Design the rotating shaft of a drone motor. Heights are from the motor's mounting face.

- Two bearings, bore 6, inner rings 7.7 across, at 3.2 to 7.2 and 10 to 14. The shaft must slide into them.
- The rotor's cap has a 6.000 bore from 16.3 to 20 and is to be held without play.
- On the cap sits a propeller hub, 7 high with a 5.1 bore, then an M5 lock nut 6.8 high.
- From below, an M3 screw and a washer close against the shaft's end. They squeeze an O-ring of 1 mm cord against the lower bearing to take out end play.
- 25 N of thrust pulls up on the nut. The drive torque goes from cap to hub directly.
- 21,500 rpm, outdoors, with propeller strikes. 20,000 a year.

The thrust is small: 25 N over the M5 thread's 11 mm², where the tip is drilled, is about 2 MPa. Fits, wear and knocks decide the design. Stainless 420 hardens and resists damp, so the shaft is turned, induction hardened from its lower end up to the M5 thread, and ground. The lower bearing sits round the M3 thread, so that thread is tapped before hardening.

The journal is 5.99 for a sliding fit. Above it a 7.5 collar fills the space from 14 to 16.3: it rests on the upper bearing and takes the nut's clamping force through the cap. An undercut 0.8 wide lets the grinding wheel run out below the collar. The next length is 6.025, a press of 0.025 in the cap.

The M5 stud ends at 34.5, so it passes the nut by 0.7. Its thread starts at 25.5, inside the hub, so the nut tightens before the thread ends. The lower end stops 0.8 under the bearing, which squeezes the 1 mm cord by a fifth. An M3 thread 6 deep takes the screw. The tip has a 2 mm hole, 6 deep.

The part in build123d (millimetres):

```python
"""Shaft."""

import math
from build123d import *

M3 = 3
BEARING_BORE = 6
BEARING_W = 4
BEARING_ZS = (3.2, 10)
TUBE_TOP = BEARING_ZS[1] + BEARING_W
CUP_Z = 16.3
SHAFT_Z, SHAFT_TOP, COLLAR_D, SHAFT_PRESS, SHAFT_SLIP = 2.4, 34.5, 7.5, 0.025, 0.01
STUD_D = 5
STUD_Z = 19.8
UNDERCUT_W, UNDERCUT, TIP_HOLE_D, TIP_HOLE_L, END_THREAD_L, END_DRILL_L = 0.8, 0.2, 2, 6, 6, 8
EDGE = 0.3


def tan(degrees):
    return math.tan(math.radians(degrees))


def outline(corners, plane=Plane.XY):
    """A face through corners (x, y) or (x, y, radius)."""
    points, bends = [Vector(c[0], c[1]) for c in corners], []
    for before, at, after, corner in zip(points[-1:] + points, points, points[1:] + points[:1], corners):
        a, b, radius = (before - at).normalized(), (after - at).normalized(), corner[2] if len(corner) > 2 else 0
        reach = radius and radius / tan(a.get_angle(b) / 2)
        bends.append((at + a * reach, at + b * reach, -a))
    with BuildSketch() as face:
        with BuildLine():
            for (start, end, way), following in zip(bends, bends[1:] + bends[:1]):
                if start != end:
                    TangentArc(start, end, tangent=way)
                if end != following[0]:
                    Line(end, following[0])
        make_face()
    return plane * face.sketch


def turned(corners):
    """The half section (radius, height) of a round piece."""
    return outline(corners, Plane.XZ)


JOURNAL_R, PRESS_R = (BEARING_BORE - SHAFT_SLIP) / 2, (BEARING_BORE + SHAFT_PRESS) / 2
SHAFT_LOWER = [(JOURNAL_R - EDGE, SHAFT_Z), (JOURNAL_R, SHAFT_Z + EDGE), (JOURNAL_R, TUBE_TOP - UNDERCUT_W), (JOURNAL_R - UNDERCUT, TUBE_TOP - UNDERCUT_W),
               (JOURNAL_R - UNDERCUT, TUBE_TOP), (COLLAR_D / 2, TUBE_TOP)]
SHAFT_UPPER = [(COLLAR_D / 2, CUP_Z), (PRESS_R, CUP_Z), (PRESS_R, STUD_Z - EDGE), (PRESS_R - EDGE, STUD_Z), (STUD_D / 2, STUD_Z), (STUD_D / 2, SHAFT_TOP - 0.6), (STUD_D / 2 - 0.6, SHAFT_TOP)]

point = 1 / tan(59)  # a drill's point, for each mm of radius
tip_hole = [(TIP_HOLE_D / 2, SHAFT_TOP), (TIP_HOLE_D / 2, SHAFT_TOP - TIP_HOLE_L), (0, SHAFT_TOP - TIP_HOLE_L - point * TIP_HOLE_D / 2)]
end_hole = [(0, SHAFT_Z + END_DRILL_L + point * 1.25), (1.25, SHAFT_Z + END_DRILL_L), (1.25, SHAFT_Z + END_THREAD_L), (M3 / 2, SHAFT_Z + END_THREAD_L), (M3 / 2, SHAFT_Z)]
with BuildPart() as shaft:
    revolve(turned(SHAFT_LOWER + SHAFT_UPPER + tip_hole + end_hole), Axis.Z)

result = shaft.part
```
